Latch lever under a pluggable module, 200,000 a year. Datum: its pivot axis; mm.
- Pivot: two slots 1.6 wide, from 3.05 to 5.15 either side of the centre.
- Cage: a sprung tongue with a triangular hole, its holding edge 5.6 behind. The hook is 2.6 wide, tapers over 2.6 of length, and reaches 0.40 to 0.50 below the module's underside, which is 0.4 above the axis. It rides over the tongue on insertion and must withdraw fully.
- Load: 90 N rearward on the hook, 0.10 to 0.25 above the axis.
- Release: a 0.9 wire crank, 2.2 wide, pushes down by 0.55, 4.3 ahead, from 0.15 below the axis.
- Return: a leaf spring, 1.05 below the axis, gives about 2.5 N upward.
- Above the tail: two pairs of 4.9 flanges, 5.6 to 6.3 and 7.5 to 8.2 behind, centres 3.75 up and 3.125 either side. A yoke between the pairs leaves an arch 3.1 wide.

The lever ratio does the releasing: 0.55 x 5.6 / 4.3 lifts the hook by 0.72, and it needs 0.45. The shape has steps everywhere and carries 90 N, so it is die cast in zinc, parted through the rods, and nickel plated.

The rods are 1.5 thick. Each takes 45 N at 1.125 from the side: 45 x 1.125 / 0.331 = 153 MPa. The pull passes above them and turns the hook outward. Its sharp root, estimated at 240 MPa, is past zinc's yield and must be tested.

The tail narrows from 4.0 to 2.7, with 0.35 bevels, to rise between the flanges. A 1.2 wide spine stiffens it. The hook's rear is a ramp for the cage's tongue.

The spring bears on a ridge 3.3 ahead of the axis, which also seats the rods. That leaves a weakness: 2.5 x 3.3 / 5.8 = 1.4 N on the front end starts to lift the hook, so its edges are rounded.

The model, in OpenSCAD:

```openscad
/*
Rocker: the latch lever.

The origin lies at the module's front face, on its underside; y runs back and z up.
The pivot axis is at y = 5.9, z = -0.4.
*/

$fn = 96;
eps = 0.01;

STOP_Y = 9.0;
HOOK_Y = STOP_Y + 2.5;
HOOK_W = 2.6;
HOOK_L = 2.6;
HOOK_H = 0.45;
DRAFT = 1;
BELLY_Z = 0.35;
PLAY = 0.05;
T = 0.15;
DROP = 1.6;
HEAD_Y = 0.4;
TONGUE_ANGLE = 35;
WIRE_D = 0.9;
BAIL_Z = BELLY_Z - WIRE_D / 2;
ROCKER_W = 5.8;
ROCKER_FRONT = -0.3;
BLOCK_END = 0.5;
BLOCK_R = 0.3;
ROD_D = 1.5;
ROD_SPAN = 10.0;
ROCKER_Y = 5.9;
ROCKER_Z = BELLY_Z - ROD_D / 2;
BED_Z = BAIL_Z - WIRE_D / 2;
BED_END = 2.4;
SOLE_Z = T - DROP;
RIDGE_Y = 2.6;
TAIL_Y = 6.7;
TAIL_KNEE = 8.2;
TAIL_END = 14.3;
TAIL_W = 4.0;
TAIL_Z = T + PLAY;
TAIL_TOP = 0.9;
SPINE_W = 1.2;
SPINE_Z = 1.7;
TAIL_BEVEL = 0.35;

hub_z = SOLE_Z + 0.2;
hub_top = BELLY_Z - 0.15;
tip = HOOK_W / 2 + PLAY;
block_top = BELLY_Z - PLAY;

// Extrudes a convex outline with its sides leaning in.
module drafted(z, amount, angle = DRAFT) {
    hull() {
        translate([0, 0, amount > 0 ? z - eps : z])
            linear_extrude(eps) children();
        translate([0, 0, amount > 0 ? z + amount - eps : z + amount])
            linear_extrude(eps) offset(delta = -abs(amount) * tan(angle)) children();
    }
}

// Extrudes a convex outline up and down from the rod's axis.
module drafted_both() {
    hull() {
        drafted(ROCKER_Z, 1.5) children();
        drafted(ROCKER_Z, -1.5) children();
    }
}

// A closed outline from its right half.
function mirrored(half) =
    concat(half, [for (i = [len(half) - 1:-1:0]) [-half[i].x, half[i].y]]);

// A prism across the rocker, centred on its middle plane.
module side_profile(points, width) {
    translate([-width / 2, 0, 0])
        rotate([90, 0, 90])
            linear_extrude(width) polygon(points);
}

module block_outline() {
    r = BLOCK_R + PLAY;
    hull() {
        for (side = [-1, 1])
            translate([side * (ROCKER_W / 2 - r), ROCKER_FRONT + r]) circle(r);
        translate([-ROCKER_W / 2, ROCKER_Y]) square([ROCKER_W, TAIL_Y - ROCKER_Y]);
    }
}

// Cutter that rounds the front and side edges of the block's top.
module block_rounding() {
    steps = $fn / 4;
    centre_z = block_top - BLOCK_R;
    inset = (centre_z - ROCKER_Z) * tan(DRAFT) + BLOCK_R / cos(DRAFT);
    difference() {
        translate([-ROCKER_W, -1, centre_z + eps])
            cube([2 * ROCKER_W, 1 + BLOCK_END + eps, BLOCK_R + eps]);
        hull()
            for (i = [0:steps]) {
                a = DRAFT + (90 - DRAFT) * i / steps;
                translate([0, 0, centre_z + BLOCK_R * sin(a) - eps])
                    linear_extrude(eps)
                        offset(delta = BLOCK_R * cos(a) - inset) block_outline();
            }
        translate([0, 0, block_top - eps])
            linear_extrude(3 * eps) offset(delta = -inset) block_outline();
    }
}

// Cutter that bevels the tail's top along the outline from a to b, and on the other side.
module tail_bevel(a, b) {
    inset = (TAIL_TOP - ROCKER_Z) * tan(DRAFT);
    top = [inset + TAIL_BEVEL, TAIL_TOP];
    wall = [inset - TAIL_BEVEL * sin(DRAFT), TAIL_TOP - TAIL_BEVEL * cos(DRAFT)];
    run = top - wall;
    for (side = [0, 1])
        mirror([side, 0, 0])
            translate([(a.x + b.x) / 2, (a.y + b.y) / 2, 0])
                rotate([0, 0, atan2(b.y - a.y, b.x - a.x)])
                    side_profile(
                        [top + run, wall - run, [wall.x - run.x, top.y + run.y]],
                        norm(b - a) + 2
                    );
}

// the tail narrows to rise between the flanges above it
tail = [
    [TAIL_W / 2, ROCKER_Y],
    [TAIL_W / 2, HOOK_Y - 0.4],
    [2 * tip - TAIL_W / 2, HOOK_Y + 0.8]
];
tail_tip = [[tip, STOP_Y], [tip, HOOK_Y + 0.5], [0.5, TAIL_END]];

module body() {
    drafted_both() block_outline();

    // clears the flanges above when the hook is lifted
    difference() {
        drafted_both() polygon(mirrored(tail));
        tail_bevel(tail[1], tail[2]);
    }
    difference() {
        drafted_both() polygon(mirrored(tail_tip));
        tail_bevel(tail_tip[0], tail_tip[1]);
        tail_bevel(tail_tip[1], tail_tip[2]);
    }
}

module hook() {
    difference() {
        drafted(TAIL_Z, -HOOK_H - TAIL_Z, DRAFT / 2)
            polygon(mirrored([
                [HOOK_W / 2, HOOK_Y],
                [HOOK_W / 2, HOOK_Y + 0.5],
                [0.3, HOOK_Y + HOOK_L]
            ]));

        // ramp that rides over the cage's tongue
        side_profile(
            [
                [HOOK_Y + 0.6, -HOOK_H],
                [HOOK_Y + 0.6, -HOOK_H - eps],
                [TAIL_END, -HOOK_H - eps],
                [TAIL_END, TAIL_Z],
                [HOOK_Y + HOOK_L, TAIL_Z]
            ],
            2 * HOOK_W
        );
    }
}

module rocker() {
    difference() {
        // the leaf spring bears on a ridge behind the crank's bed, and so always presses the rods into their seats
        intersection() {
            body();
            side_profile(
                [
                    [-1, SOLE_Z],
                    [HEAD_Y - 0.25, SOLE_Z],
                    [HEAD_Y - 0.2, hub_z],
                    [RIDGE_Y - 0.6, hub_z],
                    [RIDGE_Y - 0.1, SOLE_Z],
                    [RIDGE_Y + 0.1, SOLE_Z],
                    [RIDGE_Y + 1.2, hub_z],
                    [TAIL_KNEE - (TAIL_Z - hub_z) / tan(TONGUE_ANGLE), hub_z],
                    [TAIL_KNEE, TAIL_Z],
                    [TAIL_END + 1, TAIL_Z],
                    [TAIL_END + 1, TAIL_TOP],
                    [TAIL_Y + 1, TAIL_TOP],
                    [TAIL_Y, hub_top],
                    [BED_END + hub_top - BED_Z, hub_top],
                    [BED_END, BED_Z],
                    [BLOCK_END, BED_Z],
                    [BLOCK_END - 0.03, block_top],
                    [-1, block_top]
                ],
                2 * ROCKER_W
            );
        }

        // leaves no ledge for a finger
        block_rounding();
    }

    // spine, to stiffen the tail
    side_profile(
        [
            [TAIL_Y - 0.6, hub_top],
            [TAIL_Y - 0.6, hub_top - eps],
            [TAIL_Y + 0.5, hub_top - eps],
            [TAIL_END - 0.6, TAIL_TOP - 0.2],
            [TAIL_END - 0.6, TAIL_TOP],
            [HOOK_Y + 0.2, SPINE_Z],
            [TAIL_KNEE, SPINE_Z]
        ],
        SPINE_W
    );

    // rod
    translate([0, ROCKER_Y, ROCKER_Z])
        rotate([0, 90, 0])
            cylinder(d = ROD_D, h = ROD_SPAN, center = true);

    hook();
}

rocker();
```
